A curved slide gate runs along the underside of a blender's trough, and one of these rails on each side of it carries the removable pan that holds the gate up; 60 are needed a year. The trough's outer radius is 539.5 mm; between it and the pan lie a 6 mm sponge seal, to be squeezed by about 30%, then liner, blade and liner of 5 mm each, and the pan, 3 mm thick, sits on a 1 mm shim that is taken out as the liners wear. The blade's edge lies 14.8° from the lowest line and the pan's edge 17.8°, end bars stand 1,150 mm apart, and the rails carry the gate's estimated 25 kg, up to 300 N of powder, the seal's estimated 550 N and, if the blade jams, 1,178 N along the trough.

The rail's height sets the seal's squeeze. Liners and blade take 15 mm and the squeezed sponge about 4.2 mm, 19.2 mm in all. An 18 mm rail and the 1 mm shim give 19.1 mm, as the curved pan touches the flat shim at its edges and stands 0.1 mm off its middle. A millimetre of error would change the squeeze, 1.9 mm, by more than half, so the sawn flat bar is milled to thickness.

It is 25 mm wide, in a strip of about 29 mm between the blade's edge and the pan's. Its inner side stands 0.9 mm from the blade and guides it sideways.

Seven M8 threads, 180 mm apart, take the pan's screws, which hold in about 12 mm of thread. The hanging load is 25 × 9.81 + 300 + 550 = 1,095 N, or 78 N for each of the 14 screws in two rails. A jam adds 84 N each in shear.

CAD program (CadQuery, mm):

```python
"""Gate rail. Welded along its outer side only, clear of the liners.

Origin in the middle of the face that lies on the trough; y runs along the trough and z points away from it, so the rail is drawn upside down.
GATE_FROM and GATE_TO are measured from the trough's middle.
"""

import cadquery as cq

RAIL_W = 25
RAIL_T = 18
GATE_FROM = -505
GATE_TO = 645
GATE_Y = (GATE_FROM + GATE_TO) / 2
PAN_SCREW_Y = [GATE_Y + 180 * k for k in range(-3, 4)]
t = RAIL_T
hole = 8

result = (
    cq.Workplane("XY")
    .rect(RAIL_W, GATE_TO - GATE_FROM)
    .extrude(t)
    .faces(">Z")
    .workplane(origin=(0, 0, t))
    .pushPoints([(0, y - GATE_Y) for y in PAN_SCREW_Y])
    .hole(hole)
)
```
